Our squeegee sucks water from a chamber between two blades. The rear one seals against the floor. Design the front one, which must let water in along its whole width while keeping the suction up.

It is clamped to the front face of a curved wall: radius 2,895 mm, chord about 890 mm, from 34 to 76 mm above the floor. A clamping band covers it from 38 to 75 mm. M5 screws pass through at -8°, -3°, 3° and 8° of the arc, 56 mm up. The wall's ends meet the rear wall, which is 4.76 mm thick, stands against the rear blade's front face and also starts 34 mm above the floor; below that, the front blade's ends must close against the rear blade. The rear blade's front face bows the same way, with a radius of 1,131 mm, and in the middle lies 68 mm behind the front wall's front face. The suction hose has a 38 mm bore. In work the squeegee is pressed down by up to 12 mm, and the blades lay over.

Detergent, grit, rough concrete. Users replace it. 500 a year.

The blade has to bend freely and pass water, so it is a 3 mm strip of natural rubber with notches in its foot.

Nine notches, each 10 mm wide and 14 mm high, sit every 2° of arc, about 101 mm apart. Together they open 9 x 10 x 14 = 1,260 mm², close to the hose's 1,134 mm². Much more would let air in and lose suction; much less would choke the flow. The opening shrinks as the blade lays over, so the height should be proved on a wet floor.

From the wall's lower edge 33.5 mm hangs free, enough to bend when the squeegee is pressed down 12 mm. The top edge is level with the band's, at 75 mm. Ends that stop about 5 mm past the wall would stand 9 mm short of the rear blade. Below the walls that leaves a slot at each end, together 2 x 9 x 33.5 = 603 mm², which adds nearly half to the notches' opening and costs suction. So the lowest 33 mm of the blade runs on 34 mm further at each end, under the rear wall, until it touches the rear blade; the foot is about 970 mm long. Above it the blade runs on 16 mm at each end, up to the rear wall's front face, or a gap of about 60 mm² stays open there and air comes down behind the foot. The suction presses the ends on. What stays open is 0.5 mm between foot and rear wall, over 18 mm, and 1 mm between the top edge and the squeegee's top plate, over 20 mm: for both ends 2 x (9 + 20) = 58 mm², under 5% of the notches' opening.

It is cut flat, about 970 x 74.5 mm, with a steel-rule die that makes outline, notches and the four 5.5 mm holes in one stroke. The clamped wall gives it its curve.

The model, in build123d:

```python
"""Front blade."""

import math
from build123d import *

Z = Vector(0, 0, 1)


def box_corners(u0, u1, v0, v1, r=0):
    return [(u0, v0, r), (u1, v0, r), (u1, v1, r), (u0, v1, r)]


GAUGE_16 = 1.52
PLATE_5 = 4.76
SQUEEGEE_WIDTH, BLADE_Y, BLADE_R, BLADE_TOP, REAR_BLADE, FRONT_BLADE = 1070, -350, 1135, 78, 4, 3
FRONT_WALL_Y = -283
BLADE_NOTCH = (10, 14)
FRONT_WALL_R, FRONT_HALF = 2900, 445  # the front wall's ends meet the rear wall and close the suction chamber
FOOT_HALF, END_HALF, FOOT_TOP = 483, 465, 33.5  # the front blade's foot meets the rear blade; above it the ends meet the rear wall
WALL_LEVELS, BAND_LEVELS, WALL_HALF, BAND_SCREW_Z = (34, 76), (38, 75), 497, 56
REAR_SCREWS, FRONT_SCREWS, LATCH_ANGLE = (-23, -8, 8), (-8, -3, 3, 8), 23  # degrees along the arcs


def outline(corners):
    """A closed wire through corners (u, v) or (u, v, radius)."""
    points, bends = [Vector(c[0], c[1]) for c in corners], []
    for k, (p, c) in enumerate(zip(points, corners)):
        r = c[2] if len(c) > 2 else 0
        a, b = (points[k - 1] - p).normalized(), (points[(k + 1) % len(points)] - p).normalized()
        half = math.radians(a.get_angle(b)) / 2
        bends.append((p + a * (r / math.tan(half)), p + (a + b).normalized() * (r / math.sin(half) - r), p + b * (r / math.tan(half))) if r else (p,))
    edges = []
    for this, following in zip(bends, bends[1:] + bends[:1]):
        if len(this) > 1:
            edges.append(Edge.make_three_point_arc(*this))
        if (following[0] - this[-1]).length > 1e-6:
            edges.append(Edge.make_line(this[-1], following[0]))
    return Wire(edges)


def shape(corners, plane=Plane.XY):
    """The face inside an outline, with the plane's normal."""
    return plane * Face(outline(corners if turning(corners) > 0 else corners[::-1]))


def turning(corners):
    return math.copysign(1, sum(a[0] * b[1] - b[0] * a[1] for a, b in zip(corners, [*corners[1:], corners[0]])))


def bores(holes):
    """Drills holes (mouth, way in, diameter, depth) in the part being built."""
    add([Solid.make_cylinder(d / 2, depth, Plane(origin=at, z_dir=way)) for at, way, d, depth in holes], mode=Mode.SUBTRACT)


def through(places, d, wall, clear=2):
    """Holes through one wall of a moulding, at places (point on its face, outward normal)."""
    return [(Vector(at) + Vector(out) * clear, -Vector(out), d, wall + 2 * clear) for at, out in places]


def facing(point, normal):
    """The plane that lies on a wall at a point, with its u axis level."""
    return Plane(origin=point, x_dir=Z.cross(normal), z_dir=normal)


REAR_CENTRE, FRONT_CENTRE = BLADE_Y + BLADE_R, FRONT_WALL_Y + FRONT_WALL_R
REAR_WALL_R = BLADE_R - REAR_BLADE  # outer face


def on_arc(centre, radius, angle, z):
    """A place on an arc that bows to the rear; the normal points away from its centre."""
    out = Vector(math.sin(math.radians(angle)), -math.cos(math.radians(angle)))
    return Vector(0, centre, z) + out * radius, out


def bow(centre, outer, thickness, half_width, levels, d, angles, notches=()):
    """A strip rolled to an arc, with holes on its screw line and notches in its foot."""
    half = math.degrees(math.asin(half_width / outer))
    with BuildPart() as piece:
        with BuildSketch(Plane(origin=(0, centre, 0), x_dir=on_arc(0, 1, -half, 0)[1], z_dir=on_arc(0, 1, -half - 90, 0)[1])):
            add(shape(box_corners(outer - thickness, outer, *levels)))
        revolve(axis=Axis((0, centre, 0), Z), revolution_arc=2 * half)
        bores(through([on_arc(centre, outer, angle, BAND_SCREW_Z) for angle in angles], d, thickness))
        for angle in notches:
            extrude(shape(box_corners(-BLADE_NOTCH[0] / 2, BLADE_NOTCH[0] / 2, -2, BLADE_NOTCH[1]), facing(*on_arc(centre, outer + 2, angle, levels[0]))), -thickness - 4, mode=Mode.SUBTRACT)
    return piece.part


REAR_HOLES, FRONT_BLADE_R = (*REAR_SCREWS, LATCH_ANGLE), FRONT_WALL_R - PLATE_5
BOWS = {"Rear wall": (REAR_CENTRE, REAR_WALL_R, PLATE_5, WALL_HALF, WALL_LEVELS, 5, REAR_HOLES),
        "Rear blade": (REAR_CENTRE, BLADE_R, REAR_BLADE, SQUEEGEE_WIDTH / 2, (0.5, BLADE_TOP), 5.5, REAR_HOLES),
        "Rear band": (REAR_CENTRE, BLADE_R + GAUGE_16, GAUGE_16, WALL_HALF + 2, BAND_LEVELS, 5.5, REAR_HOLES),
        "Front wall": (FRONT_CENTRE, FRONT_WALL_R, PLATE_5, FRONT_HALF, WALL_LEVELS, 5, FRONT_SCREWS),
        "Front blade": (FRONT_CENTRE, FRONT_BLADE_R, FRONT_BLADE, FOOT_HALF, (0.5, BAND_LEVELS[1]), 5.5, FRONT_SCREWS, range(-8, 9, 2)),
        "Front band": (FRONT_CENTRE, FRONT_BLADE_R - FRONT_BLADE, GAUGE_16, FRONT_HALF - 8, BAND_LEVELS, 5.5, FRONT_SCREWS)}

strip = bow(*BOWS["Front blade"])
with BuildPart() as blade:
    add(strip)
    for side in (1, -1):  # only the foot runs on under the rear wall
        extrude(shape(box_corners(side * END_HALF, side * (FOOT_HALF + 5), BLADE_Y, 0), Plane.XY.offset(FOOT_TOP)), BAND_LEVELS[1], mode=Mode.SUBTRACT)

result = blade.part
```
